A drone's tail motor tilts on two ball bearings, and this part is their axle. Datum: the front face of the yoke that holds it, distances rearward, mm.

- The yoke has 6 mm bores in two cheeks, from 0 to 9.4 and from 48.6 to 52.6.
- Two bearings of 6 mm bore sit between them, centred at 12.4 and 45.6, with 0.5 washers against the cheeks. A spring washer preloads them with 12 N, and tightening must not squeeze the cheeks together.
- It goes in from the front. Ahead of the yoke a flat floor lies 5 mm below the axis.
- At the rear a 1.6 thick washer and an M4 lock nut 5 high hold it.
- Each bearing carries up to about 140 N.
- Tilts ±40° constantly in flight, in rain and dust.
- 150 a year.

The axle must be held firmly without loading the bearings endways. So the shank is 52.7 ±0.05 mm long, 0.1 mm more than the yoke, and the nut's washer seats on the shank's end. Exactly the yoke's length would leave no margin: a shank that comes out 0.1 mm shorter than its yoke lets the nut draw the cheeks in by 0.1 mm. The yoke's designer is asked to hold its length to 52.6 ±0.05 mm. Then, however hard the nut is tightened, the cheeks aren't drawn in and the spring washer alone sets the preload; the axle can slide endways by 0.2 mm at most.

The shank is 5.99 mm, a close sliding fit in the bearings and bores. 140 N, about 5 mm from the middle of the rear cheek, bends it with at most 0.7 N m, or 33 MPa.

Stainless 303 turns well and doesn't rust in the wet. The head is an 8 mm hexagon: its corners reach 4.6 mm from the axis and clear the floor at 5 mm. It is 4 mm high.

Behind the shank come a 3 mm neck, 1.5 mm long, where the thread runs out, and 6.5 mm of M4.

The model, in CadQuery:

```python
"""Spindle."""

import math
import cadquery as cq

LUG_X = 18
BEARING_BORE = 6
BEARING_FLANGE = (15, 1.1)
SHIM_T = 0.5
CHEEK_T = 4
CHEEK_X = LUG_X + BEARING_FLANGE[1] + SHIM_T
NOTCH_END = -29
YOKE_END = CHEEK_X + CHEEK_T
SPINDLE_HEAD = (8, 4)
SPINDLE_THREAD_L = 8
SPINDLE_RELIEF = (3, 1.5)
SPINDLE_PLAY = 0.1  # the shank's extra length over the yoke; each is held to ±0.05
SPINDLE_L = YOKE_END - NOTCH_END + SPINDLE_PLAY  # so the nut always seats on the shoulder, and can't pinch the cheeks


def profile(points):
    """The half section of a round piece, through (radius, z)."""
    return cq.Workplane("XZ").polyline(points).close()


def make_spindle():
    flats, high = SPINDLE_HEAD
    shank, neck, thread, tip = (BEARING_BORE - 0.01) / 2, SPINDLE_RELIEF[0] / 2, SPINDLE_L + SPINDLE_RELIEF[1], SPINDLE_L + SPINDLE_THREAD_L
    head = cq.Workplane("XY").polygon(6, flats / math.cos(math.pi / 6)).extrude(-high)
    shaft = profile([(0, 0), (shank, 0), (shank, SPINDLE_L - 0.3), (shank - 0.3, SPINDLE_L), (neck, SPINDLE_L), (neck, thread), (2, thread),
                     (2, tip - 0.5), (neck, tip), (0, tip)]).revolve(360, (0, 0), (0, 1))
    return head.union(shaft)


result = make_spindle()
```
